Fitters climb a ladder to a service platform near the top of a stacker crane, and step across from the rungs to the platform floor. The open gap there is too wide for a foot.

Datum: the floor's rear edge, with x from the platform's middle.
- The floor is steel plate 6.35 mm thick.
- It is bolted down on an arm of box section, 101.6 high, whose outer side is at x = 246 and which runs on 160 mm behind the edge. From the arm outward the rear edge hangs free.
- The ladder's front face stands 117 mm behind the edge.
- The way through runs from a railing post's face at x = 241 to the bend of the side toe board at x = 676.
- The remaining gap must be under 50 mm, and nothing may touch the ladder.
- No lip to trip on.
- A person's full weight, 1.5 kN, may land on the outer edge.
- One a crane, 40 cranes a year.

A strip of flat bar does this with one saw cut at each end. It is S235, 76.2 wide and 6.35 thick, the floor's own thickness, so that welded edge to edge its top lies flush. It leaves 117 − 76 = 41 mm to the ladder.

The length is 435 mm, from x = 240 to 675, which fills the way through and stops short of the toe board's bend.

The strip stands out as a cantilever. With 1.5 kN on the outer edge the moment at the weld is 1.5 × 76 = 114 N m. Spread over 200 mm of length, with a modulus of 1,344 mm³, that gives 85 MPa, well inside S235. The floor that carries the weld is too weak on its own, though. A foot at x = 675 stands 429 mm out from the arm and, with no other support, bends the plate there with 1.5 × 429 = 644 N m. Spread at 45 degrees over 429 mm of plate, with a modulus of 2,883 mm³, that gives 223 MPa, which leaves almost nothing below the 235 of S235, and the corner sags some 20 mm. So the strip needs a rib below it, which belongs to the arm and is asked of the arm's designer: S235 flat bar 76.2 × 12.7 on edge, 425 long, under the strip's middle, welded through to the arm's side with its top level with the arm's. The strip only rests on it, so that the floor can still be bolted on and taken off. The arm's corner, rounded to 19 mm, leaves 57 mm of the rib's height to weld. With a modulus of 6,900 mm³ there, the rib carries the 644 N m alone at 93 MPa, and itself bends by only 0.4 mm. The strip suits it as it is: its flat underside lies level with the arm's top. The rib stays 73 mm clear of the ladder. The arm doesn't have this rib yet, and until it does, nobody may step across here. The edges are broken, since hands pass them on the climb.

The part in OpenSCAD (millimetres):

```openscad
// Step nosing.

$fn = 96;

T6 = 6.35;
NOSING = [76.2, T6];
NOSING_X = [240, 675];

translate([NOSING_X[0], 0, 0])
    cube([NOSING_X[1] - NOSING_X[0], NOSING[0], NOSING[1]]);
```
